This panel closes the right side of an electrical cabinet on a vehicle's deck, 500 mm from the centre line. Measured from nose and floor, it meets the front panel at 1,530 and the back panel at 2,160, where the deck's corner is cut off at 45° from 2,100; below it is a gasket whose top is at 443, and above it a roof that is level at 1,163 as far as 1,940 and then falls at 37.5°. M6 screws come up through the deck at 1,580, 1,810 and 2,035, 475 from the centre line. It leaves room for a sensor pocket at the front corner, 75 long from height 535 to 608, and for a lamp strip from 2,050 round the slant, height 860 to 880. It bears little load and is wiped daily; 20 a year.

A cabinet wall with little load can be thin, so I use 1.5 mm stainless 304, laser-cut and bent, which needs no paint.

The panel turns the 45° corner in one piece. That puts the welded joint at the back panel, and the visible corner is a plain bend. Its upper edge follows the roof, level and then sloping, across the slant as well.

Along the bottom a flange 45 mm wide turns inward. It presses the gasket evenly and carries three M6 clinch nuts, so the screws can be driven from below and none shows outside. The flange stops 7 mm short of the corner, because a fold cannot run through the other bend.

The openings for sensor pocket and lamp are cut in the flat. The lamp slot is only 20 mm high, and the sheet ahead of 2,050 holds the parts above and below it together.

CAD program (build123d, mm):

```python
"""Far cabinet side."""

import math
from build123d import *

CUT = Mode.SUBTRACT
UP = (0, 0, 1)
CLINCH = {3: (4.2, 6.3, 1.5), 4: (5.4, 7.9, 2), 5: (6.4, 8.7, 2), 6: (8.7, 11, 4)}     # clinch nuts: hole, body, height
HALF_WIDTH = 500
DECK_Z = 440
SIDE_END, TAIL_CHAMFER = 2100, 60
TAIL_X, HALF_TAIL = SIDE_END + TAIL_CHAMFER, HALF_WIDTH - TAIL_CHAMFER
THIN = 1.5
CABINET_X, GASKET, ROOF_Z, SLOPE_X, SLOPE = 1530, 3, 1163, 1940, 37.5
CABINET_Z = DECK_Z + GASKET
CABINET_SCREWS = [(x, 475) for x in (1580, 1810, 2035)]            # driven from below, through the deck
POCKET = (75, 90)
POCKET_Z = (535, 608)
TAIL_LAMP = 50
TAIL_LAMP_Z = (860, 880)


def span(x, y, r=0, mode=Mode.ADD):
    """A rectangle from x[0] to x[1] and y[0] to y[1]."""
    with Locations((sum(x) / 2, sum(y) / 2)):
        size = abs(x[1] - x[0]), abs(y[1] - y[0])
        RectangleRounded(*size, r, mode=mode) if r else Rectangle(*size, mode=mode)


def outline(*points, mode=Mode.ADD):
    Polygon(*points, align=None, mode=mode)


def round_off(r, *corners):
    fillet([vertices().sort_by_distance((*c, 0))[0] for c in corners], r)


def bent(t, *points, r=None):
    """Section of bent sheet: the points run along one face, the metal lies to their left, the inner radius is r, or t."""
    face = [Vector(p) for p in points]
    left = [(b - a).normalized().rotate(Axis.Z, 90) for a, b in zip(face, face[1:])]
    mitres = [left[0], *((a + b) / (1 + a.dot(b)) for a, b in zip(left, left[1:])), left[-1]]
    back = [p + m * t for p, m in zip(face, mitres)]
    outline(*[(p.X, p.Y) for p in face + back[::-1]])
    for p, q, a, b in zip(face[1:], back[1:], left, left[1:]):
        outer, inner = (p, q) if a.cross(b).Z > 0 else (q, p)
        round_off((r or t) + t, (outer.X, outer.Y))
        round_off(r or t, (inner.X, inner.Y))


def block(x, y, z, mode=Mode.ADD):
    with Locations((sum(x) / 2, sum(y) / 2, sum(z) / 2)):
        Box(abs(x[1] - x[0]), abs(y[1] - y[0]), abs(z[1] - z[0]), mode=mode)


def rods(d, spots, way, length, mode=Mode.ADD):
    with Locations(*[Plane(spot, z_dir=way) for spot in spots]):
        Cylinder(d / 2, length, align=(Align.CENTER, Align.CENTER, Align.MIN), mode=mode)


def drill(d, spots, way, depth):
    rods(d, spots, way, depth, CUT)


def slope_z(x):
    return ROOF_Z - (x - SLOPE_X) * math.tan(math.radians(SLOPE))


def make_near_cabinet_side():
    out, square = -HALF_WIDTH, SIDE_END - 2 * THIN * math.tan(math.pi / 8)
    foot, eaves, slant = CABINET_Z + 3 * THIN, slope_z(SIDE_END), TAIL_CHAMFER * math.sqrt(2)
    with BuildPart() as p:
        with BuildSketch(Plane.XY.offset(CABINET_Z)):
            bent(THIN, (square - 3, out), (SIDE_END, out), (TAIL_X, -HALF_TAIL))
        extrude(amount=eaves - CABINET_Z)
        with BuildSketch(Plane((SIDE_END, out, 0), x_dir=(1, 1, 0), z_dir=(1, -1, 0))):
            outline((2, eaves), (slant, slope_z(TAIL_X)), (slant, eaves))
        extrude(amount=2 * THIN, both=True, mode=CUT)
        with BuildSketch(Plane.XZ.offset(HALF_WIDTH)):
            outline((CABINET_X, foot), (square, foot), (square, eaves), (SLOPE_X, ROOF_Z), (CABINET_X, ROOF_Z))
            span((CABINET_X, CABINET_X + POCKET[0]), POCKET_Z, mode=CUT)
        extrude(amount=-THIN)
        with BuildSketch(Plane.YZ.offset(CABINET_X + THIN)):
            bent(THIN, (out, foot + 5), (out, CABINET_Z), (out + 45, CABINET_Z))
        extrude(amount=square - CABINET_X - THIN - 6)
        block((SIDE_END - TAIL_LAMP, TAIL_X + 1), (out, 0), TAIL_LAMP_Z, CUT)
        drill(CLINCH[6][0], [(x, -y, CABINET_Z) for x, y in CABINET_SCREWS], UP, THIN)
    return p.part


result = mirror(make_near_cabinet_side(), Plane.XZ)
```
